This is the lower half of the case of a plug-in power supply, and it carries all the other parts. Datum in mm: x from the case's middle, y from the output end, z from the underside.

- Case 78 wide, 286 long; it slides in a metal bay, so screw heads must lie flush.
- Cover: skirts inside the side walls, stepping out to full width from z 31.8; end tabs in the walls' plane, y 0-7.3, above z 17.1.
- M3 screws, heads 5.5 x 0.8: both walls, y/z 13/20.2, 100/26.5, 194/26.5, 256/26.5; floor, x/y 14.5/280, 24.5/280.
- Board standoffs, 4.2 shank, x/y: -31.2/6, -31.2/118, -31.2/227, 31.2/6, 31.2/122, 31.2/192, 28/254.
- Fan: 40 square, y 258-286, centre x -12.3, full height.
- Latch inside the +x wall: 2.5 rivets at y/z 227.5/7.8, 241.5/7.8; teeth pass out at y 275-283, z 3-12.6; tail leaves rearward.
- Earthing clips, both walls, y/z 235/21.5: legs 8 apart, 14.6 wide.
- 20,000 yearly.

Everything hangs on a floor and two walls, so the base is a U-channel in 1 mm galvanised steel. At 20,000 a year a progressive die makes it complete, with inside radii of 0.8 mm.

The walls stop at 31.6 mm, just under the point where the cover steps out to full width. At the output end they are notched 7.6 mm back from z 16.8, which leaves 0.3 mm round the cover's tabs. All screw and rivet holes are countersunk, so the sides slide freely.

The fan is as tall as the case, so the floor is open beneath it, 41 mm wide and 28.5 mm long. The latch window is 17 mm long and reaches z 13.2. It runs through the bottom bend and out at the rear edge, because the latch's tail must leave there and swing inward. Each earthing clip gets two slots of 15.4 x 1.5 mm, and its legs straddle the 7.9 mm web between them.

CAD program (CadQuery, mm):

```python
"""Base."""

import cadquery as cq

WIDTH, HEIGHT, LENGTH = 78, 40, 286
T, BEND_R = 1, 0.8
SIDE, BEND = WIDTH / 2, T + BEND_R
SEAM_Z = 31.6
RELIEF = 1
FLAP_Z = 17.1
WALL_NOTCH_Y = 7.6
TAB_GAP = 0.3
SCREW_Z = 26.5
TAB_SCREW, SKIRT_SCREWS, PANEL_SCREW = (13, 20.2), [(100, SCREW_Z), (194, SCREW_Z)], (256, SCREW_Z)
WALL_SCREWS = [TAB_SCREW, *SKIRT_SCREWS, PANEL_SCREW]  # (y, z)
SUNK_HEAD = 5.5
SUNK_HOLE = 4.2
WALL_HOLES = [(16.6, 9.1, 3.2), (88.3, 12, 2.6), (88.3, 18, 2.6), (189, 12, 2.6), (189, 18, 2.6), (265.8, 24, 2.6)]  # y, z, d
WALL_SLIT_Y, WALL_SLIT_Z = 270, 27.5
SPRING_Y, SPRING_Z = 235, 21.5
SPRING_SLOT_L, SPRING_SLOT_W, SPRING_SLOT_PITCH = 15.4, 1.5, 9.4
FAN = 40
FAN_L = 28
FAN_X = -12.3
FAN_GAP = 0.5
FAN_CUT_W, FAN_CUT_Y = FAN + 2 * FAN_GAP, LENGTH - FAN_L - FAN_GAP
FLOOR_SCREWS = [(14.5, 280), (24.5, 280)]
LATCH_Z = 7.8
LATCH_WINDOW_Y, LATCH_WINDOW_Z = 269, 13.2
RIVET_YS = (227.5, 241.5)
RIVET_HOLE = 2.6
RIVET_HEAD = 3.8
STANDOFF_D = 4.2
MOUNT_X = 31.2
MOUNTS = [*[(-MOUNT_X, y) for y in (6, 118, 227)], *[(MOUNT_X, y) for y in (6, 122, 192)], (28, 254)]  # seven


def trough(width, radius):
    """A block as long as the case, with its two long bottom edges rounded."""
    return (
        cq.Workplane("XY")
        .box(width, LENGTH, SEAM_Z, centered=(True, False, False))
        .edges("|Y and <Z")
        .fillet(radius)
    )


# outer faces, with the normal pointing out of the case
right = cq.Workplane("YZ", origin=(SIDE, 0, 0))  # local (y, z)
left = cq.Workplane("ZY", origin=(-SIDE, 0, 0))  # local (z, y)
under = cq.Workplane("YX")  # local (y, x)

base = trough(WIDTH, BEND).cut(trough(WIDTH - 2 * T, BEND_R).translate((0, 0, T)))

# both walls: notch for the cover's end tab, slots for a shield spring
base = (
    base.copyWorkplane(cq.Workplane("YZ"))
    .moveTo(0, FLAP_Z - TAB_GAP)
    .rect(WALL_NOTCH_Y, HEIGHT, centered=False)
    .extrude(SIDE, both=True, combine="cut")
    .copyWorkplane(cq.Workplane("YZ", origin=(0, SPRING_Y, SPRING_Z)))
    .rarray(SPRING_SLOT_PITCH, 1, 2, 1)
    .rect(SPRING_SLOT_W, SPRING_SLOT_L)
    .extrude(SIDE, both=True, combine="cut")
)

# right wall: latch window, slit and small holes
base = (
    base.copyWorkplane(right)
    .moveTo(LATCH_WINDOW_Y, 0)
    .rect(LENGTH - LATCH_WINDOW_Y, LATCH_WINDOW_Z, centered=False)
    .moveTo(WALL_SLIT_Y - RELIEF / 2, WALL_SLIT_Z)
    .rect(RELIEF, HEIGHT, centered=False)
    .cutBlind(-BEND)
)
for y, z, d in WALL_HOLES:
    base = base.copyWorkplane(right).pushPoints([(y, z)]).hole(d, BEND)

# floor: room for the fan, holes for the standoffs
base = (
    base.copyWorkplane(cq.Workplane("XY"))
    .moveTo(FAN_X - FAN_CUT_W / 2, FAN_CUT_Y)
    .rect(FAN_CUT_W, LENGTH - FAN_CUT_Y, centered=False)
    .cutBlind(T)
    .copyWorkplane(cq.Workplane("XY"))
    .pushPoints(MOUNTS)
    .circle(STANDOFF_D / 2)
    .cutBlind(T)
)

# countersunk screws in the walls and the floor, rivets in the right wall
base = (
    base.copyWorkplane(right)
    .pushPoints(WALL_SCREWS)
    .cskHole(SUNK_HOLE, SUNK_HEAD, 90, T)
    .copyWorkplane(left)
    .pushPoints([(z, y) for y, z in WALL_SCREWS])
    .cskHole(SUNK_HOLE, SUNK_HEAD, 90, T)
    .copyWorkplane(under)
    .pushPoints([(y, x) for x, y in FLOOR_SCREWS])
    .cskHole(SUNK_HOLE, SUNK_HEAD, 90, T)
    .copyWorkplane(right)
    .pushPoints([(y, LATCH_Z) for y in RIVET_YS])
    .cskHole(RIVET_HOLE, RIVET_HEAD, 90, T)
)

result = base
```
